Our micromanipulators swing aside by hand for changing the pipette, and have to come back to the same place. You're designing the fixed lower half of that pivot, 300 a year, one part for left and right.

Datum: the pivot's axis, and the top of the arm on which it lies. M5 screws come up through the arm at y ±25 and stand 6.5 mm out of it. The moving half is a disc of 114 mm. Its spigot is 15.88 mm across and reaches 7 mm below the disc, and a 4 mm pin at radius 48 mm stands 2.5 mm out of its underside, at −y when in use. An M6 screw on the axis pulls the disc down from under the arm.

The left one swings 60° clockwise from there, the right one 60° the other way. The stack weighs 27 N, centred up to 25 mm off the axis; 2 N may act 150 mm out. Splashes of salt water are likely.

A round plate turned from 6061 aluminium, 114 mm across like the disc it carries and 8 mm thick, so the M5 screws find full thread. It is hard-anodised for wear and salt water.

The disc rests on a raised ring, 0.5 mm high, from radius 30 to 44 mm. Clamped metal on metal on a wide ring, it cannot rock: the 27 N alone holds 27 x (0.044 − 0.025) = 0.5 N m, against 2 x 0.15 = 0.3 N m from the side load. The rest of the face stays clear.

The bore is 16 mm, which gives the spigot 0.12 mm of play as cut; the coats take up part of it.

Outside the ring, arc grooves 4.2 mm wide and 2.5 mm deep let the pin travel 60°, and their ends are the stops. The pin reaches 2 mm into them. There are two grooves, placed so that turning the plate by 180° changes its hand.

The model, in build123d:

```python
"""Swivel base. The top is drawn down onto the raised land, metal on metal."""

import math
from build123d import *

PITCH = {2: 0.4, 2.5: 0.45, 3: 0.5, 4: 0.7, 5: 0.8, 6: 1.0, 8: 1.25}
CARBIDE_POINT, TWIST_POINT = 140, 118
UP = (0, 0, 1)
GAP = 0.5  # between plates that pass each other
SWIVEL_D = 114
SWIVEL_BASE_T = 8
SWIVEL_SPIGOT_D = 16
SWIVEL_STOP_R = 48
SWIVEL_RANGE = 60
SWIVEL_BOLTS = (-25, 25)
SWIVEL_LAND = (30, 44)
SWIVEL_GROOVE = 2.5
SWIVEL_PIN = (4, 12)
GROOVE_W = 4.2  # stop grooves


def polar(r, degrees):
    return r * math.cos(math.radians(degrees)), r * math.sin(math.radians(degrees))


def facing(at, way):
    return Plane(origin=at, z_dir=way).location


def section(points):
    """Half a section about Z from (r, z); a third number bends the way to that point into an arc of that radius."""
    with BuildSketch(Plane.XZ) as half:
        with BuildLine():
            for a, b in zip(points, points[1:] + points[:1]):
                RadiusArc(a[:2], b[:2], b[2]) if len(b) > 2 else Line(a[:2], b[:2])
        make_face()
    return half.sketch


def turned(p, points, mode=Mode.ADD):
    p.profile = section(points)
    revolve(p.profile, Axis.Z, mode=mode)


def stop_groove(radius, start, sweep, pin, z, width=GROOVE_W):
    """An arc groove about Z in which a pin can swing from start through sweep degrees."""
    spare = math.degrees((width - pin) / 2 / radius)
    with BuildSketch(Plane.XY.offset(z[0])) as groove:
        SlotArc(Edge.make_three_point_arc(*(polar(radius, a) for a in (start + spare, start + sweep / 2, start + sweep - spare))), width)
    extrude(groove.sketch, amount=z[1] - z[0], dir=UP, mode=Mode.SUBTRACT)


def hole(p, kind, spots, way, d, depth, through, core, run_on, sink=None, mouth=0, pitch=0, flat=False, point=CARBIDE_POINT):
    """Holes from the face that looks along way. The piece keeps a table of them, and its shape before the first."""
    if not hasattr(p, "holes"):
        p.holes, p.blank = [], p.part
    p.holes += [dict(kind=kind, at=tuple(s), way=tuple(way), d=d, depth=depth, through=through, core=core, run_on=run_on, sink=sink, mouth=mouth, pitch=pitch, flat=flat) for s in spots]
    if sink:
        wall = [(0, sink[2]), (sink[0] / 2, sink[2]), (sink[0] / 2, -sink[1]), (d / 2, -sink[1])]
    else:
        wall = [(0, 0), (mouth / 2, 0), (d / 2, (d - mouth) / 2)] if mouth else [(0, 0), (d / 2, 0)]
    tip = 0 if flat else core / 2 / math.tan(math.radians(point / 2))
    floor = [(core / 2, -depth), (core / 2, -depth - run_on)] if run_on and not through else []
    cutter = Solid.revolve(section(wall + [(d / 2, -depth)] + floor + [(0, -depth if through else -depth - run_on - tip)]).face(), 360, Axis.Z)
    with Locations(*(facing(s, way) for s in spots)):
        add(cutter, mode=Mode.SUBTRACT)


def drilled(p, spots, way, d, depth, through=False, **bottom):
    hole(p, "drill", spots, way, d, depth, through, d, 0, **bottom)


def tapped(p, spots, way, d, depth, through=False, pitch=None):
    pitch = pitch or PITCH[d]
    hole(p, "tap", spots, way, d, depth, through, round((d - pitch) * 20) / 20, 2 * pitch, pitch=pitch)


def finished(p):
    part = p.part
    part.holes, part.blank, part.profile = getattr(p, "holes", []), getattr(p, "blank", part), getattr(p, "profile", None)
    return part


r, hub, top, (inner, outer) = SWIVEL_D / 2, SWIVEL_SPIGOT_D / 2, SWIVEL_BASE_T, SWIVEL_LAND
with BuildPart() as p:
    turned(p, [(hub + 0.4, 0), (r - 0.5, 0), (r, 0.5), (r, top - 0.5), (r - 0.5, top), (outer, top), (outer, top + GAP), (inner, top + GAP), (inner, top), (hub + 0.4, top), (hub, top - 0.4), (hub, 0.4)])
    for start in (270 - SWIVEL_RANGE, 90):  # one groove for each hand
        stop_groove(SWIVEL_STOP_R, start, SWIVEL_RANGE, SWIVEL_PIN[0], (top - SWIVEL_GROOVE, top))
    tapped(p, [(0, y, top) for y in SWIVEL_BOLTS], UP, 5, top, through=True)
    for angle in (238, 250):
        drilled(p, [(*polar(r, angle), 3)], (*polar(1, angle), 0), 3, 4, point=TWIST_POINT)

result = finished(p)
```
